Design the cross plate that carries a small robot's suspension. Two stand at each axle, 44 mm over their outer faces; we need 200 a year, preferably all alike.

Positions are (x from centreline, z from ground), mirrored left and right:

- 4 mm pivots: (92, 77.7), (92, 153.7), (114, 202).
- Spacing ties, 5 mm spigots: (44, 89), (94, 197).
- Floor top z 71, M3 at x 40 and 78. Deck underside z 210, M3 at x 25 and 82.
- 15 mm square rails against both, x 62.5.
- Battery 60 × 40, underside z 79, slides through.
- Guard arms 28 × 6 pass through at (70, 121); each can push 5.7 kN sideways.
- M4: (64, 146), (76, 146), (37, 136).
- End panels, M3: (47, 140), (47, 202), (48, 79), (0, 126).
- Door nuts, 5.4 mm holes: (44, 104).
- Motor cables and switch bodies need openings between z 143 and 195.

One plate carries the pivots of both sides, so their spacing comes from a single jig and not from assembly. I laser-cut it from 6 mm 6061-T6. That thickness leaves 1.5 mm of metal on each side of the M3 threads in the top and bottom edges, and gives the M4 threads 6 mm of length.

The guard arms decide the middle. Each slot is 28.3 × 6.6 mm, with 8.9 mm of plate beyond its outer end. The 5.7 kN push shears two paths of 8.9 × 6 mm at about 54 MPa, which 6061 bears easily.

The battery passes through a 66 × 42 mm window. A larger window above it clears the cables and switches and saves mass. Notches in the top and bottom edges fit over the rails, and towers rise outside them to the shock pivots.

All four plates carry every hole, though some stay empty. That costs a little drilling but leaves one drawing and one jig. Pivots and tie holes are finished in that jig after cutting.

CAD program (build123d, mm):

```python
"""Bulkhead. Drawn as seen from the front, y up from the ground; it carries the pivots and shock towers of both sides."""

from math import dist, radians, sin
from build123d import *

PITCH = {2: 0.4, 3: 0.5, 4: 0.7, 5: 0.8}
TAP_LONG = 9
WHEEL_R = 76
PIVOT_X = 92
PIVOT_SPAN = 76
PIVOT_D = 4
ARM_L = 106
ARM_SLOPE = 22
LOWER_Z = WHEEL_R - PIVOT_SPAN / 2 + ARM_L * sin(radians(ARM_SLOPE))
UPPER_Z = LOWER_Z + PIVOT_SPAN
TOWER_X = 114
TOWER_Z = 202
BULKHEAD_T = 6
FLOOR_Z, DECK_Z = 71, 210  # top of the floor, underside of the deck
TOP_SCREW_X, FOOT_SCREW_X = (25, 82), (40, 78)
TIES = [(44, 89), (94, 197)]
TIE_SPIGOT = 5
RAIL = 15
RAIL_CORNER = 1.5
RAIL_X = 62.5
RAIL_PLAY = 0.3
NOSE_SCREWS = [(x, z) for x in (-47, 47) for z in (140, 202)]
HATCH_SCREWS = [(-48, 79), (48, 79), (0, 126)]
DOOR_SCREWS, CLINCH_HOLE = [(-44, 104), (44, 104)], 5.4  # thumb screws in steel nuts hold the battery's door
BRACKET_X = 70
BRACKET_Z = 129
BRACKET_T = 10
BRACKET_SCREW_X, BRACKET_SCREW_Z = 6, 17
GUARD_T = 6
GUARD_TOP = BRACKET_Z - BRACKET_T / 2
TANG_W = 28
TANG_PLAY = (0.3, 0.6)
BULKHEAD_WAIST = 93
BATTERY_W = 60
BATTERY_H = 40
BATTERY_Z = 79
CLAMP_X = 37
CLAMP_Z = 136


def outline(corners, plane=Plane.XY):
    """A closed outline through corners (x, y) or (x, y, radius)."""
    with BuildSketch(plane) as sketch:
        Polygon(*[c[:2] for c in corners], align=None)
        for radius in sorted({c[2] for c in corners if len(c) > 2}):
            spots = [c[:2] for c in corners if c[2:] == (radius,)]
            fillet([v for v in sketch.vertices() if min(dist(s, (v.X, v.Y)) for s in spots) < 1e-6], radius)
    return sketch.sketch


def both_sides(half):
    """Corners on +x, followed by their mirror images."""
    return half + [(-x, *rest) for x, *rest in reversed(half)]


def along(point, way, across=None):
    """The place at a point whose z points that way."""
    return Plane(origin=point, x_dir=across, z_dir=way).location


class TappedHole(BasePartObject):
    """A metric thread down from z = 0, with its tap drill three pitches deeper."""

    def __init__(self, d, depth):
        core, floor = (d - PITCH[d]) / 2, -depth - 3 * PITCH[d]
        face = Face(Wire.make_polygon([(0, 0, 0), (d / 2, 0, 0), (d / 2, 0, -depth), (core, 0, -depth), (core, 0, floor), (0, 0, floor - 0.6 * core)]))
        super().__init__(Solid.revolve(face, 360, Axis.Z), mode=Mode.SUBTRACT)


def mirrored(*spots):
    return [(side * x, z) for x, z in spots for side in (-1, 1)]


BULKHEAD_PIVOTS = mirrored((PIVOT_X, LOWER_Z), (PIVOT_X, UPPER_Z), (TOWER_X, TOWER_Z))
BULKHEAD_TIES, BRACKET_SCREWS = mirrored(*TIES), mirrored((BRACKET_SCREW_X, BRACKET_SCREW_Z))
BULKHEAD_THREADS = {3: NOSE_SCREWS + HATCH_SCREWS, 4: mirrored((CLAMP_X, CLAMP_Z), *[(BRACKET_X + x, BRACKET_Z + z) for x, z in BRACKET_SCREWS])}
BULKHEAD_EDGE_THREADS = {1: mirrored(*[(x, DECK_Z) for x in TOP_SCREW_X]), -1: mirrored(*[(x, FLOOR_Z) for x in FOOT_SCREW_X])}

near, far, lug, notch = RAIL_X - RAIL / 2 - RAIL_PLAY, RAIL_X + RAIL / 2 + RAIL_PLAY, PIVOT_X + 7.5, RAIL + RAIL_PLAY
half = [(near, FLOOR_Z), (near, FLOOR_Z + notch, RAIL_CORNER), (far, FLOOR_Z + notch, RAIL_CORNER), (far, FLOOR_Z),
        (lug, FLOOR_Z, 7), (lug, LOWER_Z + 5, 7), (BULKHEAD_WAIST, LOWER_Z + 14, 10), (BULKHEAD_WAIST, UPPER_Z - 12, 10), (lug, UPPER_Z - 5, 7), (lug, UPPER_Z + 5, 7),
        (94, UPPER_Z + 12, 6), (94, 181, 8), (TOWER_X + 7, TOWER_Z - 3, 6), (TOWER_X + 7, DECK_Z, 7),
        (far, DECK_Z), (far, DECK_Z - notch, RAIL_CORNER), (near, DECK_Z - notch, RAIL_CORNER), (near, DECK_Z)]
with BuildPart() as part:
    extrude(outline(both_sides(half)), BULKHEAD_T / 2, both=True)
    with BuildSketch():
        with Locations((0, BATTERY_Z)):  # the battery slides through
            RectangleRounded(BATTERY_W + 6, BATTERY_H + 2, 2.5, align=(Align.CENTER, Align.MIN))
        with Locations((0, 169)):  # switch, stop button and motor leads
            RectangleRounded(82, 52, 6)
            RectangleRounded(36, 66, 6)
        with Locations((0, 143)):  # saves mass
            RectangleRounded(56, 24, 5)
        with Locations(*mirrored((66, 171))):
            RectangleRounded(38, 34, 6)
        with Locations(*mirrored((BRACKET_X, GUARD_TOP - GUARD_T / 2))):
            Rectangle(TANG_W + TANG_PLAY[0], GUARD_T + TANG_PLAY[1])
        with Locations(*mirrored((68, 101))):
            RectangleRounded(32, 18, 7)
        with Locations(*mirrored((69, 135))):
            SlotOverall(24, 9)
    extrude(amount=BULKHEAD_T, both=True, mode=Mode.SUBTRACT)
    with Locations(*BULKHEAD_PIVOTS):
        Hole(PIVOT_D / 2)
    with Locations(*BULKHEAD_TIES):
        Hole(TIE_SPIGOT / 2)
    with Locations(*DOOR_SCREWS):
        Hole(CLINCH_HOLE / 2)
    for size, spots in BULKHEAD_THREADS.items():
        with Locations(*spots):
            Hole(size / 2)
    with Locations(*[along((x, z, 0), (0, way, 0)) for way, spots in BULKHEAD_EDGE_THREADS.items() for x, z in spots]):
        TappedHole(3, TAP_LONG)

result = part.part
```
